- This spacer sits in the suction valve of a pipette controller. It holds two rubber discs apart and lets air from a side duct reach the valve's rod between them.
- Heights are from the crest of a ring-shaped ridge at the bottom of the barrel, which is 10.5 mm in bore.
- A matching ridge on the cap comes down to 9.2 mm. Both crests are 9.1 mm in mean diameter and 0.3 mm wide.
- Each disc is 2 mm thick and lies between a ridge and the spacer. Each must be squeezed by 0.4 mm.
- The upper disc has a lip that hangs 2 mm down, 4.7 mm across at its root.
- The rod, up to 3.2 mm thick, slides through on the axis.
- The duct is 2 mm wide and enters the barrel at 5.6 mm. The valve itself passes 0.6 mm² at most.
- It is dropped in from above at any angle.
- Air only, 0 to 35 °C. 50,000 a year.

Length matters most, because it sets the squeeze of both rubbers: 9.2 - 2 × (2 - 0.4) = 6 mm. Moulded ABS shrinks by about 0.5%, only 0.03 mm here.

- **Spool shape.** The waist is 7.4 mm across, so air from the duct runs all round it to a 2 mm cross hole, open at both sides. The bush works at any angle and either way up.
- **Air path.** The two openings give 2 × 3.1 = 6.2 mm², ten times what the valve passes.
- **Bore.** About 5 mm clears the rod and the lip.
- **Rims.** They are 10.3 mm across, 0.1 mm a side inside the barrel, and 1.2 mm thick. The ridges press only 0.85 mm outside the waist, so the rims bend little.
- **Flat.** It lies 4.7 mm from the axis and keeps the gate's scar off the barrel, yet still backs the ridges' full crests.

Side cores form the end faces, so no parting line crosses them.

The part in OpenSCAD (millimetres):

```openscad
// Gland bush. A spool, alike at both ends, that the cap clamps between rod seal and suction seat; air passes round its waist and through it
// Drawn from its own lower end, which sits 1.6 mm above the lower ridge's crest. SEAT_Z and GLAND_Z count from a point in the valve 10.4 mm below that crest

$fn = 96;
eps = 0.01;

PLAY = 0.1;
SEAT_Z = 18;
GLAND_Z = 10;
SEAT_T = 2;
BARREL_BORE = 10.5;
POCKET_D = 5;
BUSH_WALL = 1.2;
BUSH_FLAT = 4.7;
PORT_D = 2;
BUSH_Z = GLAND_Z + SEAT_T;
BUSH_L = SEAT_Z - BUSH_Z;

bore = POCKET_D / 2;
rim = BARREL_BORE / 2 - PLAY;
end = [
    [bore + PLAY / 2, 0],
    [rim, 0],
    [rim, BUSH_WALL],
    [bore + BUSH_WALL, BUSH_WALL + PLAY]
];

module spool() {
    rotate_extrude()
        polygon(concat(
            end,
            [for (i = [len(end) - 1 : -1 : 0]) [end[i][0], BUSH_L - end[i][1]]],
            [[bore, BUSH_L / 2]]
        ));
}

difference() {
    spool();

    translate([0, 0, BUSH_L / 2])
        rotate([0, 90, 0])
            cylinder(d = PORT_D, h = 2 * rim, center = true);

    // a flat keeps the gate's scar off the barrel
    translate([-rim, BUSH_FLAT, -eps])
        cube([2 * rim, rim, BUSH_L + 2 * eps]);
}
```
